Please design the lower half of the body that encloses each motor arm under the centre wing of our 5.5 kg drone. Measure x aft from the aircraft's nose, and heights from the arm's centre line.

The arm is a 16 mm carbon tube running right through. The upper half belongs to the wing and ends in a flat face at the tube's centre height. That face is 55 wide from x = 301 to 572 and narrows in a curve to 22 at x = 251 and 622. Motor leads leave the tube sideways, towards the pod, through a slot at x = 356 to 398. At x = 558 a plate 18 x 18 x 6 lies against the tube's underside, with a nut flange 10 across below it. The plate must float 1.5 each way until its glue sets.

Thrust presses the tube up into the wing; on landing it presses down with about 30 N. One design must serve both sides, 800 a year.

This part shapes the air and closes the tube's bed, and carries only 30 N, so weight decides. I mould it in bead foam, parted at the flat glue face. The cavity forms the round underside, and everything inside opens upwards to the core.

The outside continues the upper half as a half-round of radius 27.5. The bed is 16.1 across, 0.1 for glue. Between the places that hold the tube I hollow the body to a radius of 23.5 in four bays, leaving a wall of about 4 and ribs of 6. The bed that remains is about 1,800 mm², so 30 N presses with under 0.02 MPa.

The second bay, x = 352 to 408, spans the tube's slot and is the cable way. It is the same on both sides of the tube, so nothing is handed. The plate's pocket is 21 square, which gives the 1.5 of float, with a 13 mm recess below for the flange. A slot of 23 x 6.5 goes through the underside near the front.

CAD program (CadQuery, mm):

```python
"""Arm fairing."""

import cadquery as cq

GLUE = 0.1  # play of a glued seat
T_NUT_FLANGE = (10, 0.8)
LOCK_PLATE, LOCK_THICK, LOCK_FLOAT = 18, 6, 1.5  # plywood under the tube of each lock; its screw draws it into line before the glue sets
TUBE_D = 16
ARM_X = (114, 700)
BOOM_LOCK_X = 558
FAIRING_X, FAIRING_R, FAIRING_END_R, FAIRING_TAPER = (251, 622), 27.5, 11, 50
FAIRING_SLOT = (270.5, 23, 6.5)
FAIRING_HOLLOWS, FAIRING_BORE = [(294, 346), (352, 408), (414, 476), (482, 542)], 47  # under the tube; the second is its cable way


def extent(limits):
    return limits[1] - limits[0]


def rod(d, x):
    """A round bar on the tube's centre line, between the limits x."""
    return cq.Workplane("YZ", origin=(x[0], 0, 0)).circle(d / 2).extrude(extent(x))


def lock_plate_pocket(centre, z, room):
    """The seat of a lock plate between the heights z, and the room for its nut."""
    size = LOCK_PLATE + 2 * LOCK_FLOAT
    seat = (
        cq.Workplane("XY", origin=(*centre, z[0]))
        .rect(size, size)
        .extrude(extent(z))
        .edges("|Z")
        .fillet(2)
    )
    nut = (
        cq.Workplane("XY", origin=(*centre, z[0] - room))
        .circle(T_NUT_FLANGE[0] / 2 + LOCK_FLOAT)
        .extrude(room)
    )
    return seat.union(nut)


def fairing_half(side):
    """The upper (1) or lower (-1) half of the body round an arm tube, on the tube's centre line."""
    nose, tail = FAIRING_X
    return (
        cq.Workplane("XY")
        .moveTo(nose, 0)
        .lineTo(nose, FAIRING_END_R)
        .bezier(
            [(nose + FAIRING_TAPER / 3, FAIRING_R), (nose + FAIRING_TAPER, FAIRING_R)],
            includeCurrent=True,
        )
        .lineTo(tail - FAIRING_TAPER, FAIRING_R)
        .bezier(
            [(tail - FAIRING_TAPER / 3, FAIRING_R), (tail, FAIRING_END_R)],
            includeCurrent=True,
        )
        .lineTo(tail, 0)
        .close()
        .revolve(180, (0, 0, 0), (side, 0, 0))
    )


fairing = fairing_half(-1).cut(rod(TUBE_D + GLUE, ARM_X))
for bay in FAIRING_HOLLOWS:
    fairing = fairing.cut(rod(FAIRING_BORE, bay))
fairing = fairing.cut(
    cq.Workplane("XY", origin=(FAIRING_SLOT[0], 0, -FAIRING_R - 1))
    .slot2D(*FAIRING_SLOT[1:])
    .extrude(FAIRING_R + 1)
)
fairing = fairing.cut(lock_plate_pocket((BOOM_LOCK_X, 0), (-TUBE_D / 2 - LOCK_THICK, 0), 3))

result = fairing
```
